This deck closes the top of a robot's frame and holds the upper end of its lift. Positions are from the robot's vertical centreline, x across and y to the rear, in mm. Four posts with M6 end threads stand below at ±112, −50 and 115. Two guide rods, to be held true by 9 mm spigots, stand at ±58, 12, with the 14 mm lead screw between them and its bearing holder's M4 screws at ±16.5, 12. A mast 162 × 104, its corners cut to flats of 92 and 56, slides through at y 98. A collar (M5, ±97, 80 and 116), a handle (M6, ±99, 141) and two rails (M4, ±37.5, −76 and −46) stand on top, and a plug needs 22 mm at 0, −89. The lift can push up with 400 N at the rods; the handle passes on 150 N forward. Yearly need: 200.

Everything here lies in one plane, so a laser-cut plate does it. I choose 4.76 mm 5052-H32.

The 400 N is the hardest load. Each rod takes 200 N, 54 mm inside the posts, so the moment is 10.8 N m. Counting only 100 mm of plate width ahead of the mast, that is under 30 MPa.

The laser isn't exact enough for the guide rods, so their 9 mm seats are reamed in a jig. The collar and bearing screws go into threads in the plate. The handle gets M6 press nuts, since it is pulled hard and a few turns in aluminium would wear.

The mast opening is 3 mm larger all round, so the deck never touches the mast and the collar alone can be centred on it. The outline tapers to the front and rear and keeps a 13 mm strip behind the opening, which closes the frame there.

The model, in OpenSCAD:

```openscad
// Top deck.

$fn = 96;

function pair(x, y) = [[x, y], [-x, y]];

function quad(x, y) = [for (j = [-1, 1], i = [1, -1]) [i * x, j * y]];

PLATE = 4.76;
CLEAR = [[3, 3.4], [4, 4.5], [5, 5.5], [6, 6.6]];
VESA = 75;
HANDLE_BOLT = [99, 141];
MAST_Y = 98;
MAST = [162, 104];
MAST_FLATS = [92, 56];
COLLAR_PLAY = 2;
COLLAR_FLOAT = 1;
TOWER_POSTS = concat(pair(112, -50), pair(112, 115));
GROMMET = 22;
LIFT_Y = 12;
GUIDE_X = 58;
GUIDE_SPIGOT = [9, 4];  // on the rods' ends: diameter, g6 in a reamed hole, and length
HOLDER_SCREWS = pair(16.5, 0);
COLLAR_SCREWS = quad(97, 18);
SCREEN_CABLE_Y = -89;
RAIL_SCREWS = [-76, -46];

// The points and their mirror images in x, as one closed outline.
function both_sides(points) = concat(
    points,
    [for (i = [len(points) - 1 : -1 : 0]) [-points[i][0], points[i][1]]]
);

// Holes in the profile of the plate.
module holes(points, d) {
    for (point = points)
        translate(point) circle(d = d);
}

// The outline of the mast, grown all round.
module octagon(grow = 0, r = 8) {
    w = MAST[0];
    d = MAST[1];
    front = MAST_FLATS[0];
    side = MAST_FLATS[1];
    corners = [[front / 2, -d / 2], [w / 2, -side / 2], [w / 2, side / 2], [front / 2, d / 2]];
    offset(r = r + grow) offset(delta = -r)
        polygon(both_sides(corners));
}

// Tapped through holes: [thread, points].
module tapped_holes(table) {
    for (row = table)
        holes(row[1], row[0]);
}

COLLAR_AT = [for (p = COLLAR_SCREWS) p + [0, MAST_Y]];
HOLDER_AT = [for (p = HOLDER_SCREWS) p + [0, LIFT_Y]];
RAIL_AT = [for (y = RAIL_SCREWS) each pair(VESA / 2, y)];
TOP_TAPS = [[5, COLLAR_AT], [4, HOLDER_AT]];
CLINCH_HOLE = [[3, 4.2], [4, 5.4], [5, 6.4], [6, 8.7]];

half = [[60, -113], [125, -66], [125, 128], [110, 152], [60, 166]];

module deck() {
    linear_extrude(height = PLATE)
        difference() {
            offset(r = 8) offset(delta = -8)
                polygon(both_sides(half));
            translate([0, MAST_Y]) octagon(COLLAR_PLAY + COLLAR_FLOAT);
            holes(TOWER_POSTS, lookup(6, CLEAR));
            holes(pair(GUIDE_X, LIFT_Y), GUIDE_SPIGOT[0]);
            holes(RAIL_AT, lookup(4, CLEAR));
            holes([[0, LIFT_Y]], 17);
            holes([[0, SCREEN_CABLE_Y]], GROMMET);
            holes(pair(HANDLE_BOLT[0], HANDLE_BOLT[1]), lookup(6, CLINCH_HOLE));
            tapped_holes(TOP_TAPS);
        }
}

deck();
```
